Two upright fins steady a vertical take-off survey drone in cruise. Each stands on a saddle on a boom, and the same part should serve both sides. Measure from the front of the fin's root.

- Saddle: a tongue 110 mm long, 3 mm thick and 24 mm high, centred 129 mm aft, tapering 1° a side.
- A lift rotor turns close behind. In the fin's plane its blades reach forward to 324 mm aft, 30 mm above the root, and sweep aft from there, rising slightly. Keep at least 20 mm away.
- Side load: 20 N, about 80 mm up, in a full sideslip at 100 km/h.
- Area: at least 0.035 m², without a rudder.
- Outdoor use, with knocks in transport; cheap to replace.
- Yearly need: 600.

Area and rotor clearance shape this fin. The root is 250 mm long and the height 185 mm, for about 0.040 m². The trailing edge rakes aft as it rises, from 278 mm at 30 mm up to 426 mm at the top, so it passes over the rotor's edge with more than 25 mm to spare.

It is moulded in polyurethane foam. The section is symmetrical, so the mould parts on the middle plane and one part fits both sides.

A slide cores the slot for the tongue: 110.2 x 3.2 mm and 24.5 mm deep, with room for glue. The side load makes 20 N × 68 mm = 1.4 N m about the tongue's middle. That presses the foam with 6 × 1,360 / (110 × 24²) = 0.13 MPa, which is low for this foam. Just above the tongue the foam bends, and that loads it more. There the side load makes 20 N × 56 mm = 1.1 N m, on a section 110 mm long and about 13 mm thick: 6 × 1,120 / (110 × 13²) = 0.36 MPa. Rigid polyurethane foam of 100 kg/m³ bears about 1 MPa, so the fin holds at that density.

The part in CadQuery (millimetres):

```python
"""Fin."""

import math
import cadquery as cq

EDGE = 1.6  # half of a foam trailing edge
GLUE = 0.1
FIN_ROWS = [(0, 0, 250, 6, 6), (30, 26, 278, 6, 6), (60, 57, 307, 5.5, 5.5), (90, 95, 336, 5, 5), (120, 145, 365, 4.5, 4.5), (145, 200, 388, 4, 4),
            (165, 258, 407, 3, 3), (178, 325, 420, 2, 2), (185, 395, 426, 1.5, 1.5)]
FIN_X = 463
SHOE_X = 592
TONGUE = (110, 3, 24)


def sin(a):
    return math.sin(math.radians(a))


def between(rows, s):
    """The row at s, on a smooth curve through the given rows that never overshoots them."""
    rates = [[(v - u) / (b[0] - a[0]) for u, v in zip(a, b)] for a, b in zip(rows, rows[1:])]
    slopes = [rates[0], *([2 * p * q / (p + q) if p * q > 0 else 0 for p, q in zip(a, b)] for a, b in zip(rates, rates[1:])), rates[-1]]
    k = min(max(sum(r[0] <= s for r in rows) - 1, 0), len(rows) - 2)
    h = rows[k + 1][0] - rows[k][0]
    t = (s - rows[k][0]) / h
    return [(1 + 2 * t) * (1 - t) ** 2 * a + t * (1 - t) ** 2 * h * p + t * t * (3 - 2 * t) * b + t * t * (t - 1) * h * q
            for a, b, p, q in zip(rows[k], rows[k + 1], slopes[k], slopes[k + 1])][1:]


def height(t, depth, fall=1.1):
    """One side of an aerofoil at the fraction t of its chord."""
    crest = 1 / (1 + 2 * fall)
    return depth * math.sqrt(t / crest) * ((1 - t) / (1 - crest)) ** fall + EDGE * math.sqrt(t)


def foil(z, nose, tail, up, down):
    """An aerofoil section at the height z."""
    steps = [(k / 12) ** 2 for k in range(13)]
    line = [(t, height(t, up)) for t in steps[::-1]] + [(t, -height(t, down)) for t in steps[1:]]
    points = [cq.Vector(nose + (tail - nose) * t, h, z) for t, h in line]
    return cq.Wire.assembleEdges([
        cq.Edge.makeSpline(points, parameters=list(range(len(points)))),
        cq.Edge.makeLine(points[-1], points[0]),
    ])


def upright(rows):
    """The fin's sections, closer together toward its tip."""
    return [foil(z, *between(rows, z)) for z in (rows[-1][0] * sin(5 * k) / sin(80) for k in range(17))]


def tongue(play=0):
    return (
        cq.Workplane("XY", origin=(0, 0, -1))
        .slot2D(TONGUE[0] + 2 * play, TONGUE[1] + 2 * play)
        .extrude(TONGUE[2] + 1 + 5 * play, taper=1)
    )


fin = cq.Workplane(obj=cq.Solid.makeLoft(upright(FIN_ROWS)))
fin = fin.cut(tongue(GLUE).translate((SHOE_X - FIN_X, 0, 0)))

result = fin
```
